A rover carries stone pavers on a flat deck. People or a robot arm lower them from above, and upright guides must lead each one to its place.

- Deck: 12.7 mm aluminium, with two M6 threads 58 mm apart for each guide. Measure from this row.
- The paver's nearest edge, in place, is 78 mm from the row. It needs about 2 mm of play.
- That edge lies between 0 and 20 mm above the deck at two guides, and between 20 and 40 mm at the third. All three should be alike.
- At the first two the edge is 220 mm long, and its middle lies 35 and 53 mm to one side of the guide's. At the third it runs past the guide on both sides.
- A paver may come down 20 mm out of place, at 200 mm above the deck.
- Load: a 10 kg paver knocking the top outward with 200 N.
- Stone dust, rain and bare hands.
- Nine a year.

The guide must be open at the top and close at the deck, and stiff against an outward knock. A folded plate does both. It is 4.76 mm 5052-H32, which bends without cracking, laser cut, folded and tumbled for bare hands.

The face is 165 mm wide and 212 mm high. Its two side returns taper from 26 mm deep at the top to 52 mm near the deck, so a paver up to 26 mm out is led in. At the foot they end 76 mm from the screws, which leaves the 2 mm of play. They start 15 mm above the deck, low enough to meet the lower edge too. But with the threads where the brief has them, only one return meets the paver there: the edge ends 3 mm short of the other at one guide and 21 mm short at the next, so the paver can turn into the open guide as it comes down. The deck's designer is therefore asked to move the threads of these two guides 35 and 53 mm along their rows, to the middle of each edge, before the deck is drilled. Each edge then runs 27 mm past both returns, so a paver that comes down 20 mm to one side still meets the two. The guide itself stays as it is.

The foot folds away from the paver, where its two screws stay in reach. A 200 N knock at the top makes 42 N m at the foot's bend, about 80 MPa across 139 mm. The screws then pull with about 1.5 kN each.

CAD program (CadQuery, mm):

```python
"""Paver guide. Lies on its face: y runs up from the deck, the tapered returns stand in +z, the foot in -z.
The row of screws, from which the brief measures, lies at z = -24."""

import math
import cadquery as cq

SHEET_5 = 4.76
CLEAR = {2.5: 2.9, 3: 3.4, 4: 4.5, 5: 5.5, 6: 6.6, 8: 9, 10: 11, 12: 12.5}
GUIDE_H = 212
GUIDE_W = 165
GUIDE_FOOT = 38
GUIDE_HOLE = 24
GUIDE_PITCH = 58
GUIDE_R = 8

width = GUIDE_W
height = GUIDE_H
t = SHEET_5
r = 6
tip = 26
root = 52

low = t + r + 4
x = width / 2 - t - GUIDE_R
arc = math.sqrt(0.5)

# Face plate and foot, bent from one strip
plate = (
    cq.Workplane("YZ")
    .moveTo(height, 0)
    .lineTo(height, t)
    .lineTo(t + r, t)
    .threePointArc(((t + r) * (1 - arc), (t + r) * arc - r), (0, -r))
    .lineTo(0, -GUIDE_FOOT)
    .lineTo(t, -GUIDE_FOOT)
    .lineTo(t, -r)
    .threePointArc((t + r * (1 - arc), r * arc - r), (t + r, 0))
    .close()
    .extrude(x, both=True)
)

# Side return with its bend, tapered from root to tip
bend = GUIDE_R + t
side = (
    cq.Workplane("XZ", origin=(0, low, 0))
    .moveTo(x, 0)
    .threePointArc((x + bend * arc, bend * (1 - arc)), (width / 2, bend))
    .lineTo(width / 2, root)
    .lineTo(width / 2 - t, root)
    .lineTo(width / 2 - t, bend)
    .threePointArc((x + GUIDE_R * arc, bend - GUIDE_R * arc), (x, t))
    .close()
    .extrude(-(height - low))
)
taper = (
    cq.Workplane("YZ")
    .polyline([(low, root), (height, tip), (height, root)])
    .close()
    .extrude(width)
)
side = side.cut(taper)

# Screw holes through the foot
holes = (
    cq.Workplane("XZ")
    .pushPoints([(s * GUIDE_PITCH / 2, -GUIDE_HOLE) for s in (-1, 1)])
    .circle(CLEAR[6] / 2)
    .extrude(-t)
)

result = plate.union(side).union(side.mirror("YZ")).cut(holes)
```
